While a welding robot is being set up, people work close to its wrist housing and may bump into it. A removable soft wrap is wanted for those hours; no arc burns while it is on. The housing is a box 134 mm wide and 96 mm high, with edges rounded to 8 mm. Measured from its rear end, the plain part runs to 189 mm, where a fork with moving parts begins. A band of 48 mm masking tape holds the wrap shut. It should not slide when the forearm swings at 410°/s, and it must come off without tools.

A flat strip of 5 mm foam is enough to take the hardness off the edges, and it can be cut on a steel-rule die. It is then warmed and laid round a form, so that it keeps the box's shape and its corners don't spring open.

Formed, it is 0.4 mm smaller than the housing on every side. With the tape drawn round it, that grip keeps it in place. The two ends meet on top with a 1 mm gap, where the tape is easy to reach and peel. The jacket is 140 mm long. It leaves the rear 42 mm of the box bare and stops 7 mm before the fork, clear of the moving wrist. Foam burns, so it has to be taken off before welding starts.

The model, in FreeCAD:

```python
"""Foam jacket.

y runs forward along the forearm, with the housing's rear end at y = 356 and the fork from y = 545; z is up.
"""

import FreeCAD as App
import Part
from FreeCAD import Vector


def both(size, middle=0):
    return middle - size, middle + size


UNIT_HALF = 48
SIDE_X = 46
SIDE_COVER_H = 21
JACKET = (398, 538)
JACKET_T = 5
JACKET_GRIP = 0.4
JACKET_CORNER = 8


def block(xs, ys, zs):
    return Part.makeBox(xs[1] - xs[0], ys[1] - ys[0], zs[1] - zs[0], Vector(xs[0], ys[0], zs[0]))


def rounded_block(half, span, radius):
    """A block along y with its four long edges rounded."""
    body = block(both(half[0]), span, both(half[1]))
    long_edges = [e for e in body.Edges if abs(e.Vertexes[0].Y - e.Vertexes[1].Y) > 1]
    return body.makeFillet(radius, long_edges)


def wrap(inset, thickness, span):
    """A band round the wrist unit and its covers."""
    half = (SIDE_X + SIDE_COVER_H + inset, UNIT_HALF + inset)
    outer = rounded_block((half[0] + thickness, half[1] + thickness), span, JACKET_CORNER + inset + thickness)
    inner = rounded_block(half, span, JACKET_CORNER + inset)
    return outer.cut(inner)


jacket = wrap(-JACKET_GRIP, JACKET_T, JACKET)
jacket = jacket.cut(block(both(0.5), JACKET, (0, 2 * UNIT_HALF)))  # its ends meet on top

result = jacket
Part.show(result)
```
